- Two of these stand on a turning base plate and carry a truck's tilting steering arm between them.
- Datum: the tilt axis; x forward, z up.
- Base plate: top face at z = -59, from x = -129 to 48.
- Tilt pin: ground to 15.95 mm, and must not turn in this part.
- Gas spring: 150 N, its foot on an 8 mm pin at x = -58, z = -38.
- Arm stops: 16 mm blocks joined to the inner face, centred near x = -13, z = -44 and x = -74, z = -2.
- A thin cover over the pin's end is held by an M4 screw at x = 16, z = 5.
- Load: a 300 N pull on the handle puts about 1.9 kN on the pin and 1.7 kN on a stop, per side.
- 600 a year.

The ear has to hold two pins and two stops in a fixed relation, so one flat plate takes them all. It is laser-cut from 10 mm S355 and welded to the base along its full 177 mm foot.

The pin presses with 1,900 / (10 × 15.9) = 12 MPa. The thickness is there for a square, tight pin seat and for welding on the stops. That seat is reamed to 15.92 mm, 0.03 under the pin, so the pin is held here and wear goes to the arm's bushes.

The outline rises to about 109 mm above the base round the tilt pin, with at least 34 mm between the pin's hole and any edge, and falls toward the rear, where it backs the second stop and holds the spring's pin. Corners have radii of 20, 34 and 80 mm, since hands pass close by.

An 8 mm hole takes the spring's pin, and an M4 thread the cover's screw. The plate is flat and plain, so both sides use the same piece.

The model, in CadQuery:

```python
"""Tiller ear, drawn in the truck's coordinates: the tilt axis lies at x = -368, z = 967."""

import cadquery as cq

PLATE = 10
TILLER_PIVOT = (-368, 967)
TILLER_BASE = (-497, -320)
TILLER_BASE_Z = 898
EAR_T = 10
EAR_SCREW = (-352, 972)
TILLER_SEAT = 15.92
STRUT_FOOT = (-426, 929)


def make_tiller_ear():
    (x0, x1), z = TILLER_BASE, TILLER_BASE_Z + PLATE
    ear = (
        cq.Workplane("XZ")
        .polyline([(x0, z), (x1, z), (x1 - 12, 1030), (-440, 990), (x0, 952)])
        .close()
        .pushPoints([TILLER_PIVOT])
        .circle(TILLER_SEAT / 2)
        .pushPoints([STRUT_FOOT])
        .circle(8 / 2)
        .pushPoints([EAR_SCREW])
        .circle(4 / 2)
        .extrude(EAR_T / 2, both=True)
    )
    for x, y, radius in [(x1 - 12, 1030, 34), (-440, 990, 80), (x0, 952, 20)]:
        ear = ear.edges(cq.selectors.NearestToPointSelector((x, 0, y))).fillet(radius)
    return ear


result = make_tiller_ear()
```
